A drone's flight controller, about 0.2 kg with its accessories, needs a platform on top of the body. It uses M3 holes on a 30.5 or a 45 mm square, about the platform's centre. Four M3 screws at (±91, ±56) mm hold the platform on spacers, 3 mm above a plate with a 132 mm opening, which it must cover. A light cover 172 mm across sits on it and is held by two M3 screws at (0, ±91) mm, whose threads the platform must provide. Leads with plugs up to 22.3 × 7.5 mm come up from below on any side. Make 300 a year, for outdoor use in dry weather; the electronics must not short on it.

The load is about 2 N, so insulation and low mass decide: 1.6 mm FR4, drilled and routed. The sheet is too thin to tap, so the cover's screws go into broaching nuts for laminate, pressed into 4.2 mm holes. Their 1.5 mm heads sit underneath, and the 3 mm gap leaves 1.5 mm below them.

The octagon is 186 mm across, which covers the opening and gives the cover a margin of 7 mm at the sides and 5 mm at the corners. All six screws lie near the edge, so each has a 5 mm radius ear instead of a larger plate. Both controller patterns are drilled. Four 44 × 14 mm slots, 52 mm from the centre, take rubber grommets that still leave 40 × 10 mm for the plugs.

The part in CadQuery (millimetres):

```python
"""Deck."""

import math

import cadquery as cq

PANEL = 1.6  # sheet thickness
M3_CLEAR = 3.2
PRESS_NUT_HOLE = 4.2  # PEM KF2-M3
DECK_HALF = 93
DECK_CORNER = 105
DECK_SCREW = (91, 56)
DECK_EAR = 5
DECK_PATTERNS, DECK_SLOT, DECK_SLOT_AT = (30.5, 45), (44, 14), 52  # flight controller patterns and lead slots
COVER_SCREW_Y = 91


def four(x, y):
    return [(x, y), (-x, y), (-x, -y), (x, -y)]


COVER_HOLES = [(0, -COVER_SCREW_Y), (0, COVER_SCREW_Y)]


def octagon(half, corner, thickness):
    """A square plate whose corners are cut off at the distance `corner` from its centre."""
    return (
        cq.Workplane("XY")
        .rect(2 * half, 2 * half)
        .extrude(thickness)
        .edges("|Z")
        .chamfer(2 * half - math.sqrt(2) * corner)
    )


ears = (
    cq.Workplane("XY")
    .pushPoints(four(*DECK_SCREW) + COVER_HOLES)
    .circle(DECK_EAR)
    .extrude(PANEL)
)

result = (
    octagon(DECK_HALF, DECK_CORNER, PANEL)
    .union(ears)
    .edges("|Z")
    .fillet(2)
    .faces(">Z")
    .workplane(origin=(0, 0, 0))
    .pushPoints(four(*DECK_SCREW) + [h for side in DECK_PATTERNS for h in four(side / 2, side / 2)])
    .hole(M3_CLEAR)
    .pushPoints(COVER_HOLES)
    .hole(PRESS_NUT_HOLE)
    .polarArray(DECK_SLOT_AT, 0, 360, 4)
    .slot2D(*DECK_SLOT, angle=90)
    .cutThruAll()
)
```
